- One of two blades on a counter-clockwise rotor (seen from above) of a 225 g camera quadcopter.
- It hangs on a shoulder screw 5 mm from the rotor axis: shoulder 2.8 mm across and 3 mm long, head 4.4 mm across and 1.4 mm high. The other blade's screw is 10 mm away, on the far side of the axis.
- It must swing freely about the screw, so that it straightens when spun and lies back when the craft is packed.
- The next rotor's axis is 160 mm away, and the discs must not meet.
- Hover: 0.28 N of lift per blade at about 6,200 rpm. Peak: 0.55 N, and 9,000 rpm.
- Outdoor use, with knocks from grass and fingers.
- 400,000 a year.

At 9,000 rpm this blade pulls outward far harder than it lifts. It weighs about 1.5 g with its centre some 33 mm from the axis, so the pull is 0.0015 × 0.033 × 942² = 44 N. Beside the root that gives about 5 MPa, and bending adds roughly 11. Glass-filled nylon carries this easily and stays stiff in a thin section.

The blade reaches 69 mm from the axis, which leaves 22 mm between discs. Its chord is widest, 17.8 mm, near the middle. Pitch falls from 18° near the root to 10° at the tip, because the tip moves faster.

The root is a 7 mm boss, so two fit on pivots 10 mm apart. The screw's head sinks into it, and the seat is 2.8 mm high under a 3 mm shoulder: 0.2 mm of play keeps the blade free.

The trailing edge is 0.3 mm thick, but its taper is only 1.4 mm long, so the melt still reaches it.

The part in build123d (millimetres):

```python
"""Propeller blade B. The origin is on its screw's axis, at the foot of the root; the rotor axis is at x = -5."""

import math
from build123d import *

CUT = Mode.SUBTRACT
END_PLAY = 0.2
SHOULDER_D = 2.8
SHOULDER_L = 3
BLADE_HEAD_D = 4.4
ROOT_D = 7
ROOT_H = 4.6
ROOT_SEAT = SHOULDER_L - END_PLAY
BLADE = [(1, 2.4, -2.4, 2.2, 0, 1.8, 1), (3.5, 2.9, -2.9, 2.2, 0, 1.8, 1), (7, 5, -4.8, 2.2, 14, 1.6, 0.6), (11, 6.7, -6.9, 2, 18, 1.5, 0.3), (20, 7.4, -9.5, 1.7, 17, 1.4, 0.3),
         (30, 7.6, -10.2, 1.7, 15, 1.35, 0.3), (45, 6.8, -8.7, 1.8, 13, 1.25, 0.3), (55, 5.5, -6.2, 1.9, 11, 1.1, 0.3), (62, 4.1, -3.4, 2, 10, 1, 0.3), (64, 3.2, -2.2, 2, 10, 0.95, 0.3)]
BLADE_NOSE, BLADE_TAIL, FLOW_LAND = 1, 1.4, 0.85  # the round nose and the taper to the trailing edge are this short, so that the mould fills
THICKEST, CHORD_SHARES = 0.32, [(1 - math.cos(math.radians(angle))) / 2 for angle in range(0, 181, 15)]  # shares of the chord, from the nose
CAMBER, BLADE_SECTIONS = 0.04, 28


def turned(profile, spot=(0, 0), at=Plane.XY):
    """A body of revolution through (diameter, height) steps, standing at spot."""
    points = [(0, 0, profile[0][1]), *((d / 2, 0, z) for d, z in profile), (0, 0, profile[-1][1])]
    return at * Pos(*spot) * Solid.revolve(Face(Wire.make_polygon(points)), 360, Axis.Z)


def along(rows, s):
    """The values at s on a smooth curve through rows (s, ...), which never overshoots them."""
    k = max(0, min(sum(r[0] <= s for r in rows) - 1, len(rows) - 2))
    step = rows[k + 1][0] - rows[k][0]
    t, values = (s - rows[k][0]) / step, []
    for i in range(1, len(rows[0])):
        rates = [(b[i] - a[i]) / (b[0] - a[0]) for a, b in zip(rows, rows[1:])]
        slopes = [rates[0], *(2 * p * q / (p + q) if p * q > 0 else 0 for p, q in zip(rates, rates[1:])), rates[-1]]
        values.append((1 + 2 * t) * (1 - t) ** 2 * rows[k][i] + t * (1 - t) ** 2 * step * slopes[k] + t * t * (3 - 2 * t) * rows[k + 1][i] + t * t * (t - 1) * step * slopes[k + 1])
    return values


def blade_line(x, hand, skin_side):
    """Points across the blade at x: its top (1), camber line (0) or underside (-1). Hand 1 turns counter-clockwise."""
    lead, trail, z, pitch, thick, edge = along(BLADE, x)
    chord, land, points = lead - trail, max(edge, FLOW_LAND), []
    for t in CHORD_SHARES:
        nose, tail = math.sqrt(1 - max(1 - t * chord / BLADE_NOSE, 0) ** 2), 1 - max(1 - (1 - t) * chord / BLADE_TAIL, 0) ** 2
        height = edge + (land - edge) * nose * tail + (thick - land) * math.sin(math.pi * t ** math.log(0.5, THICKEST))
        camber = CAMBER * chord * 4 * t * (1 - t) * min(pitch / 10, 1)
        points.append(Vector(x, hand * (lead - chord * t), z + (0.5 - t) * chord * math.tan(math.radians(pitch)) + camber + skin_side * height / 2))
    return points


BLADE_XS = [BLADE[0][0] + (BLADE[-1][0] - BLADE[0][0]) * k / (BLADE_SECTIONS - 1) for k in range(BLADE_SECTIONS)]
hand = 1

sections = []
for x in BLADE_XS:
    top, bottom = blade_line(x, hand, 1), blade_line(x, hand, -1)
    curve = lambda points: Edge.make_spline(points, parameters=[t ** 0.75 for t in CHORD_SHARES])
    sections.append(Wire([curve(top), Edge.make_line(top[-1], bottom[-1]), curve(bottom), Edge.make_line(bottom[0], top[0])]))
with BuildPart() as blade:
    add(Solid.make_loft(sections))
    add(turned([(ROOT_D - 0.6, 0), (ROOT_D, 0.4), (ROOT_D, ROOT_H - 0.4), (ROOT_D - 0.7, ROOT_H)]))
    add(turned([(SHOULDER_D + 0.2, 0), (SHOULDER_D + 0.2, ROOT_SEAT), (BLADE_HEAD_D + 0.3, ROOT_SEAT), (BLADE_HEAD_D + 0.4, ROOT_H)]), mode=CUT)

result = blade.part
```
